Three pins at up to 750 V DC need a holder on a circuit board, into which a coded plug latches. Datum: board's top face, midway along the pin row; x along the row, z up.

- Pins: 1.5 round, at x 0 and ±11.4, tips at z 14, tails to z -3.2. Each has a 2.6 collar that seats at z 7.5, with a rolled knurl below it, and is pressed in from above.
- Plug: nose for a 36.6 × 7.4 mouth, grooved for ribs 2.2 wide and 1.1 high at x -8.55, 2.85, 8.55 (+y side) and -11.4, 0, 5.7, 11.4 (-y side). It has five ways 5.7 apart, every second one empty, and slots between them that clear fences 1.2 thick, up to z 11.5, at x ±2.85 and ±8.55. Its latches catch at z 15 on both ends, 6.5 wide.
- Board: 1.6 thick; 2.5 holes at x ±17.1, and 3.6 holes at x ±25.5 for 2.9 × 8 screws from below.
- Cover: opening 44 × 11, underside at z 9.4.

The plug may push or pull with 75 N, which the solder must not carry. Up to 85 °C, UL 94 V-0. 30,000 a year.

The plug's pull should go from latch to screw by the shortest way. Two lugs, 1.9 mm out, catch the latches; at 37.5 N each the shear is 37.5 / (6.5 × 2.5) = 2.3 MPa. Beside them stand two 7 mm bosses, deep enough for the 6.4 mm of screw that comes through the board.

It is injection moulded in PBT-GF30 V0. Windows through the sole let the mould reach the lugs' undersides on a straight pull. The bosses stand just outside those windows.

The mouth ends at z 17.5, so the pin tips lie 3.5 mm inside. Two fences, 4 mm high, stand between neighbouring pins and lengthen the surface path.

The foot is cored out to a 1.6 mm floor to avoid a thick section. Under each pin a boss makes the bore 3 mm deep, at 1.485 mm for a press fit. Two 2.3 mm pegs enter the board ahead of the pins.

The model, in FreeCAD:

```python
"""Sense header."""

import math

import FreeCAD as App
import Part
from FreeCAD import Vector

CREASE = 2
DRAFT, FINE_DRAFT = 1, 0.6
PLAY = 0.25
POST_D = 6.5
PILOT_D = 2.5
TIP = 0.6
PEG_D = 2.3
PEG_L = 4
EAR_H = 7
SENSE_WAY = 5.7
SENSE = (39, 9.8)
SENSE_H = 17.5
SENSE_WALL = 1.2
SENSE_FLOOR, SENSE_FLOOR_T, FENCE_H, BOSS_D, BOSS_H, FOOT = 7.5, 1.6, 4, 3.4, 3, 2.8
KEY, UPPER_KEYS, LOWER_KEYS = (2.2, 1.1), (-1.5, 0.5, 1.5), (-2, 0, 1, 2)
LUG_OUT, LUG_W, LUG_H, LUG_LAND = 1.9, 6.5, 2.5, 0.7
SENSE_PIN_D = 1.5
GRIP = 0.015
SOLE, SOLE_T, SENSE_EAR_PITCH = (59, 12), 2.5, 51
SENSE_PINS = [way * SENSE_WAY for way in (-2, 0, 2)]
SENSE_PEGS = [(way * SENSE_WAY, 0) for way in (-3, 3)]
SENSE_EARS = [(side * SENSE_EAR_PITCH / 2, 0) for side in (-1, 1)]


def inset(height, taper):
    """How far a drafted side moves inwards over a height."""
    return abs(height) * math.tan(math.radians(taper))


def drafted_block(length, width, z, height, taper, x=0, y=0):
    """A block centred on (x, y) that narrows from z towards z + height."""
    sections = []
    for at, step in ((z, 0), (z + height, inset(height, taper))):
        a, b = length / 2 - step, width / 2 - step
        corners = [(-a, -b), (a, -b), (a, b), (-a, b), (-a, -b)]
        sections.append(Part.makePolygon([Vector(x + dx, y + dy, at) for dx, dy in corners]))
    return Part.makeLoft(sections, True, True)


def rounded_rectangle(length, width, radius, z):
    """A closed wire with rounded corners, centred on the Z axis."""
    a, b = length / 2 - radius, width / 2 - radius
    arcs = [
        Part.makeCircle(radius, Vector(x, y, z), Vector(0, 0, 1), start, start + 90)
        for x, y, start in ((a, b, 0), (-a, b, 90), (-a, -b, 180), (a, -b, 270))
    ]
    edges = []
    for arc, following in zip(arcs, arcs[1:] + arcs[:1]):
        edges.append(arc)
        edges.append(Part.LineSegment(arc.Vertexes[-1].Point, following.Vertexes[0].Point).toShape())
    return Part.Wire(edges)


def lug_windows():
    """The way up through the sense header's sole to the lugs' catching faces."""
    length = LUG_OUT + PLAY
    return [
        drafted_block(length, LUG_W + 2 * PLAY, SENSE_H - LUG_H, LUG_H - SENSE_H, -FINE_DRAFT,
                      x=side * (SENSE[0] + length) / 2)
        for side in (-1, 1)
    ]


mouth, windows = [size - 2 * SENSE_WALL for size in SENSE], lug_windows()

header = Part.makeBox(SENSE[0], SENSE[1], LUG_H, Vector(-SENSE[0] / 2, -SENSE[1] / 2, SENSE_H - LUG_H))
shroud = drafted_block(*SENSE, SENSE_H - LUG_H, LUG_H - SENSE_H, -FINE_DRAFT)

# Sole with two bosses that take the plug's force, screwed to the board from below before the pins are soldered
step = inset(SOLE_T, DRAFT)
sole = Part.makeLoft([
    rounded_rectangle(*SOLE, CREASE, 0),
    rounded_rectangle(SOLE[0] - 2 * step, SOLE[1] - 2 * step, CREASE - step, SOLE_T),
], True, True)
posts = [Part.makeCone(POST_D / 2, POST_D / 2 - inset(EAR_H, DRAFT), EAR_H, Vector(x, y, 0)) for x, y in SENSE_EARS]
header = header.multiFuse([shroud, sole] + posts).removeSplitter()
for x, y in SENSE_EARS:
    header = header.cut(Part.makeCylinder(PILOT_D / 2, EAR_H + 2, Vector(x, y, -1)))
for window in windows:
    header = header.cut(window)

# Latch lugs with their lead-in
outline = [(0, 0), (LUG_OUT, 0), (LUG_OUT, LUG_LAND), (LUG_LAND, LUG_H), (0, LUG_H), (0, 0)]
profile = Part.makePolygon([Vector(SENSE[0] / 2 + x, -LUG_W / 2, SENSE_H - LUG_H + z) for x, z in outline])
lug = Part.Face(profile).extrude(Vector(0, LUG_W, 0))
header = header.multiFuse([lug, lug.mirror(Vector(0, 0, 0), Vector(1, 0, 0))]).removeSplitter()

# Mouth with coding ribs, and creepage fences between the ways
cavity = drafted_block(*mouth, SENSE_H, SENSE_FLOOR - SENSE_H, FINE_DRAFT)
for side, ways in ((1, UPPER_KEYS), (-1, LOWER_KEYS)):
    for way in ways:
        cavity = cavity.cut(drafted_block(KEY[0], 2 * KEY[1], SENSE_H, SENSE_FLOOR - SENSE_H, -FINE_DRAFT,
                                          x=way * SENSE_WAY, y=side * mouth[1] / 2))
header = header.cut(cavity)
fences = [
    drafted_block(SENSE_WALL, SENSE[1] - SENSE_WALL, SENSE_FLOOR, FENCE_H, FINE_DRAFT, x=way * SENSE_WAY)
    for way in (-1.5, -0.5, 0.5, 1.5)
]
header = header.multiFuse(fences).removeSplitter()

# Cored foot with pin bosses and pegs
core_h = SENSE_FLOOR - SENSE_FLOOR_T
core = drafted_block(*mouth, 0, core_h, FINE_DRAFT)
for x, y in SENSE_PEGS:
    core = core.cut(drafted_block(FOOT, FOOT, 0, core_h, -FINE_DRAFT, x=x, y=y))
header = header.cut(core)
bosses = [Part.makeCylinder(BOSS_D / 2, BOSS_H, Vector(x, 0, SENSE_FLOOR - BOSS_H)) for x in SENSE_PINS]
header = header.multiFuse(bosses).removeSplitter()
for x in SENSE_PINS:
    header = header.cut(Part.makeCylinder((SENSE_PIN_D - GRIP) / 2, BOSS_H, Vector(x, 0, SENSE_FLOOR - BOSS_H)))
pegs = []
for x, y in SENSE_PEGS:
    peg = Part.makeCylinder(PEG_D / 2, PEG_L, Vector(x, y, -PEG_L))
    tip = [e for e in peg.Edges if e.BoundBox.ZMax < -PEG_L + 0.01]
    pegs.append(peg.makeChamfer(TIP / 2, tip))
header = header.multiFuse(pegs).removeSplitter()

result = header
Part.show(result)
```
